- Sets how deep a knife tool's barrel drops into its holder.
- Datum: the holder's top face, on the barrel's axis. The holder's bore is 40 mm and the barrel 39.96 mm.
- The barrel has four M3 threads 5 mm above datum, at 30° either side of 0° and 180°. Its wall there is 4 mm.
- At 0° and 180° a driving lug, 7.94 mm wide, runs up the barrel out to 21.5 mm radius. It has an M3 thread 5 mm above datum and needs holding.
- The tool's weight and shaking press down with about 85 N.
- A housing that doesn't turn starts 13 mm above datum. Stay within 60 mm diameter, screw heads included.
- The operator must see from above which side the blade's edge is on: 0°.
- 800 a year.

A plain ring does it, turned from 6061: 49 mm outside, 40.05 mm bore, 10 mm high. It stays 3 mm under the fixed housing.

Two notches, 8 mm wide, are broached from the bore out to 21.5 mm radius for the lugs. They leave a 3 mm web outside each lug, which its screw pulls against. All six holes are 3.4 mm, at mid height.

Four M3 × 8 screws hold the ring to the barrel. They pass the 4.5 mm wall and use 3.5 mm of thread, so they don't break through into the barrel. Each carries about 85/4 = 21 N sideways. The wall is too thin to sink the heads, so they stand out to 55 mm diameter, inside the limit.

A drilled dot, 1.5 mm across, in the top face at 0° marks the side of the blade's edge.

The model, in build123d:

```python
"""Collar."""

from math import cos, radians, sin, tan
from build123d import *

EDGE = 0.3
M3_CLEAR = 3.4
INDEX_D, INDEX_DEPTH = 1.5, 0.5  # a dot in the top face marks the side of the blade's edge


def ring(inner, outer, length, edge=EDGE):
    """Outside and inside of a plain ring with broken edges."""
    return ([(outer - 2 * edge, 0), (outer, edge), (outer, length - edge), (outer - 2 * edge, length)],
            [(inner + 2 * edge, 0), (inner, edge), (inner, length - edge), (inner + 2 * edge, length)])


COLLAR_D = 49
COLLAR_H = 10
COLLAR_BORE = 40.05
COLLAR_SPREAD = 30
LUG_ANGLES = (0, 180)
COLLAR_ANGLES = [a + side * COLLAR_SPREAD for a in LUG_ANGLES for side in (-1, 1)]
GROOVE_W = 8
LUG_STEM_R = 21.5
COLLAR_OUT, COLLAR_IN = ring(COLLAR_BORE, COLLAR_D, COLLAR_H)
COLLAR_INDEX = Pos((LUG_STEM_R + COLLAR_D / 2) / 2, 0, COLLAR_H)


def half_section(outside, inside=()):
    """The half section of a turned piece."""
    back = list(inside)[::-1] or [(0, outside[-1][1]), (0, outside[0][1])]
    with BuildSketch(Plane.XZ) as section:
        Polygon(*[(d / 2, z) for d, z in [*outside, *back]], align=None)
    return section.sketch


def radial(angle, r, z):
    """A place at that angle and radius whose z points outward and whose x points up."""
    way = Vector(cos(radians(angle)), sin(radians(angle)), 0)
    return Plane(way * r + Vector(0, 0, z), x_dir=(0, 0, 1), z_dir=way).location


UP = (Align.CENTER, Align.CENTER, Align.MIN)


def index_dot():
    """A drilled dot that goes down from z = 0."""
    with BuildPart() as dot:
        revolve(half_section([(INDEX_D, -INDEX_DEPTH), (INDEX_D, 0)], [(0, -INDEX_DEPTH - INDEX_D / 2 / tan(radians(59))), (0, 0)]), Axis.Z)
    return dot.part


with BuildPart() as collar:
    revolve(half_section(COLLAR_OUT, COLLAR_IN), Axis.Z)
    Box(2 * LUG_STEM_R, GROOVE_W, COLLAR_H, align=UP, mode=Mode.SUBTRACT)
    with Locations(*[radial(a, COLLAR_D / 2, COLLAR_H / 2) for a in [*LUG_ANGLES, *COLLAR_ANGLES]]):
        Hole(M3_CLEAR / 2, 6)
    with Locations(COLLAR_INDEX):
        add(index_dot(), mode=Mode.SUBTRACT)

result = collar.part
```
